An instrument rides on the end of a mast coiled inside a thin tube. This ring ends the tube, holds the instrument for launch and then lets it go.

- Datum: the ring's outer end face, on which the instrument's 250 mm plate rests.
- Plate's skirt: 63 mm long, 234.32 mm across, with a 236.32 mm land over its first 6 mm below the datum.
- Tube: 241.3 mm outside, ending 65 mm below the datum.
- Support frame: 75 mm below the datum, with three M4 x 20 screws through 12.7 mm of plate on a 250 mm circle.
- Latch: an M12 x 1 pin puller, radial, 53 mm below the datum, and 45 degrees counter-clockwise from one of the frame's screws, seen from the instrument.
- The outer 37 mm passes a 270 mm opening.
- Load: 10 kg, centred 150 mm beyond the datum, 8 g sideways.
- It is released once, in vacuum, by a push of some 40 N or more, and must not jam.
- Three a year.

The skirt is short for its width, so the ring must hold it closely without letting it wedge. Two stepped bores do this: 236.5 mm over the outer 57 mm, and 234.5 mm below. The skirt touches only on two 6 mm lands, 57 mm apart. After 6 mm of travel both come free together.

At launch the outer land takes 785 x 210 / 57 = 2.9 kN and the inner one 2.1 kN.

The ring is turned from thick 6061-T6 tube, which keeps the two bores on one axis, each to H7. It is hard-anodised, and the bores get a dry PTFE film, since grease is unwelcome in vacuum. The coatings take about half of the 0.18 mm play.

The foot is 260 mm across, to hold the M4 threads outside a 241.66 mm socket for the tube. The outer part narrows to 248 mm and clears the opening by 11 mm all round. One M12 x 1 thread goes through the wall for the latch.

CAD program (CadQuery, mm):

```python
"""Canister mouth.

The origin is on the axis, in the foot's face against the support frame, 75 mm below the
brief's datum; z points out toward the instrument. MOUTH, MOUTH_END, CANISTER_END and LATCH_R
count along the same axis from a point 630 mm below the foot's face, so the datum is at 705.
"""

import cadquery as cq

TUBE_FIT = 0.18
CANISTER_D = 241.3
CANISTER_END = 640
FRAME_BOLT_R = 125
FRAME_BOLTS = 3
MOUTH, MOUTH_END, MOUTH_D, MOUTH_BORES = 630, 705, 260, (234.5, 236.5)
TIP_D = 250
SKIRT_L = 63
SKIRT_LAND = 6
LATCH_AT, LATCH_R = -45, 652
PITCH = {4: 0.7}


def tapped(body, d, depth):
    """A blind thread, drilled three pitches deeper."""
    for size, deep in ((d, depth), (d - PITCH[d], depth + 3 * PITCH[d])):
        body = (
            body.copyWorkplane(cq.Workplane("XY"))
            .polarArray(FRAME_BOLT_R, 30, 360, FRAME_BOLTS)
            .circle(size / 2)
            .cutBlind(deep)
        )
    return body


part = (
    cq.Workplane("XY")
    .circle(MOUTH_D / 2)
    .extrude(38)
    .faces(">Z")
    .workplane()
    .circle((TIP_D - 2) / 2)
    .extrude(MOUTH_END - MOUTH - 38)
    .faces(">Z")
    .workplane()
    .cboreHole(MOUTH_BORES[0], MOUTH_BORES[1], SKIRT_L - SKIRT_LAND)
)
part = part.faces(">Z").edges(cq.selectors.RadiusNthSelector(0)).chamfer(1)
part = (
    part.copyWorkplane(cq.Workplane("XY"))
    .circle(CANISTER_D / 2 + TUBE_FIT)
    .cutBlind(CANISTER_END - MOUTH)
)
part = tapped(part, 4, 10)

latch_hole = (
    cq.Workplane("YZ", origin=(MOUTH_D / 2 + 1, 0, LATCH_R - MOUTH))
    .circle(12 / 2)
    .extrude(-(15 + 1))
    .rotate((0, 0, 0), (0, 0, 1), LATCH_AT)
)

result = part.cut(latch_hole)
```
